A servo motor has to be held over a small gear drive in a robot's elbow, and the gears' grease kept in. Your plate does both.

Coordinates lie in its joint with the drive housing, z toward the motor. The motor's axis is at (5, 0), its face at z 12: 80 mm square, pilot 70 x 3, four M5 holes on a 90 circle at 45°, flange 8 thick. Its pinion is 30 across and reaches up to z 8. The driven wheel, at (40, 0), is 45 across and reaches z 6; its shaft nut reaches z 7.

The housing offers 4 mm dowels at (63, 20) and (-48, 0), and M4 threads at (-47, ±14). Long M5 screws into the elbow pass at (56.5, ±29) and (-46.5, ±29). The bay is open from x -62 to 72 and y -45 to 45.

Peak motor torque is 7 N m; tooth force 510 N. 3,000 a year.

The loads are small, and what counts is where the bores lie. I mill the plate from 12 mm of 6061, from the motor side and then from the gear side, with no tooling to pay for.

The 70 mm pilot bore has a recess at its mouth for a 1 mm O-ring. The flat joint with the housing has no groove: liquid sealant, put on at assembly, keeps the grease in there. From below, a pocket 8 deep gives the wheel a radius of 24 mm and the pinion 17. It leaves 1 mm over the shaft nut. Pilot and pocket break into each other, so the motor lifts out with its pinion still on.

The plate measures 126 x 82. The motor's threads lie 31.8 mm off the centreline, and this width leaves 6.7 mm of metal outside them. Two reamed dowel holes keep the gear centres at 35 mm. Two sunk M4 screws hold the drive together until the four long M5 screws clamp it in the elbow.

The model, in CadQuery:

```python
"""J4 motor plate."""

import math
import cadquery as cq

LEAD_IN = 0.5  # chamfer of seats, spigots and shaft ends
SQUEEZED = 0.8  # of a rubber seal's free thickness
FINE_CORD = 1
CLEARANCE = {4: 4.5, 5: 5.5}
COUNTERBORE = {4: 8}

MOTOR_PILOT, MOTOR_CIRCLE, MOTOR_SCREW = 70, 90, 5
PILOT_DEPTH = 4.5
DRIVE_SPLIT = 98
J4_MOTOR_SEAT = 110
GEAR_MODULE, PINION_TEETH, WHEEL_TEETH = 1.25, 22, 34
J4_OFFSET = 40
J4_MOTOR_AT = (J4_OFFSET - (PINION_TEETH + WHEEL_TEETH) * GEAR_MODULE / 2, 0)
GEAR_ROOM = [(J4_OFFSET, 0, 24), (*J4_MOTOR_AT, 17)]
GEAR_ROOM_DEPTH = 8
DRIVE_SCREWS = [(56.5, 29), (-46.5, 29), (-46.5, -29), (56.5, -29)]
DRIVE_DOWELS, DRIVE_LID_SCREWS = [(63, 20), (-48, 0)], [(-47, 14), (-47, -14)]
DOWEL, DOWEL_DEPTH = 4, 6
LID_THICK = J4_MOTOR_SEAT - DRIVE_SPLIT


def slope(angle):
    return math.tan(math.radians(angle))


def belt(circles, height):
    """The belt round two circles (x, y, r) on the x axis, the right one first."""
    (x0, _, r0), (x1, _, r1) = circles
    c = (r1 - r0) / (x0 - x1)
    s = math.sqrt(1 - c**2)
    return (
        cq.Workplane("XY")
        .moveTo(x0 + r0 * c, -r0 * s)
        .threePointArc((x0 + r0, 0), (x0 + r0 * c, r0 * s))
        .lineTo(x1 + r1 * c, r1 * s)
        .threePointArc((x1 - r1, 0), (x1 + r1 * c, -r1 * s))
        .close()
        .extrude(height)
    )


def sealed_bore(d, depth, cord):
    """A fitted bore with a recess at its mouth, in which the mating face squeezes an O-ring."""
    recess = SQUEEZED * cord
    r, seat = d / 2, d / 2 + 1.4 * cord
    return (
        cq.Workplane("XZ")
        .polyline([
            (0, -depth), (r, -depth), (r, -recess - LEAD_IN), (r + LEAD_IN, -recess),
            (seat, -recess), (seat, 0), (0, 0),
        ])
        .close()
        .revolve(360, (0, 0, 0), (0, 1, 0))
    )


def dowel_hole(d, depth):
    """A reamed hole upwards from z = 0, with the drilled hole beyond it."""
    r = d / 2
    drill = r - 0.1
    return (
        cq.Workplane("XZ")
        .polyline([
            (0, 0), (r, 0), (r, depth), (drill, depth), (drill, depth + 1),
            (0, depth + 1 + drill * slope(20)),
        ])
        .close()
        .revolve(360, (0, 0, 0), (0, 1, 0))
    )


plate = (
    cq.Workplane("XY")
    .center(6, 0)
    .rect(126, 82)
    .extrude(LID_THICK)
    .edges("|Z")
    .fillet(11)
)

# gear room
plate = plate.cut(belt(GEAR_ROOM, GEAR_ROOM_DEPTH))

# motor pilot
# it opens into the gear room: the motor comes out with its pinion
plate = plate.cut(sealed_bore(MOTOR_PILOT, PILOT_DEPTH, FINE_CORD).translate((*J4_MOTOR_AT, LID_THICK)))

# motor threads
plate = (
    plate.faces(">Z")
    .workplane(origin=(*J4_MOTOR_AT, LID_THICK))
    .polarArray(MOTOR_CIRCLE / 2, 45, 360, 4)
    .hole(MOTOR_SCREW)
)

# drive screws
plate = (
    plate.faces(">Z")
    .workplane(origin=(0, 0, LID_THICK))
    .pushPoints(DRIVE_SCREWS)
    .hole(CLEARANCE[5])
)

# lid screws
plate = (
    plate.faces(">Z")
    .workplane(origin=(0, 0, LID_THICK))
    .pushPoints(DRIVE_LID_SCREWS)
    .cboreHole(CLEARANCE[4], COUNTERBORE[4], 3.5)
)

# lid dowels
for x, y in DRIVE_DOWELS:
    plate = plate.cut(dowel_hole(DOWEL, DOWEL_DEPTH).translate((x, y, 0)))

result = plate
```
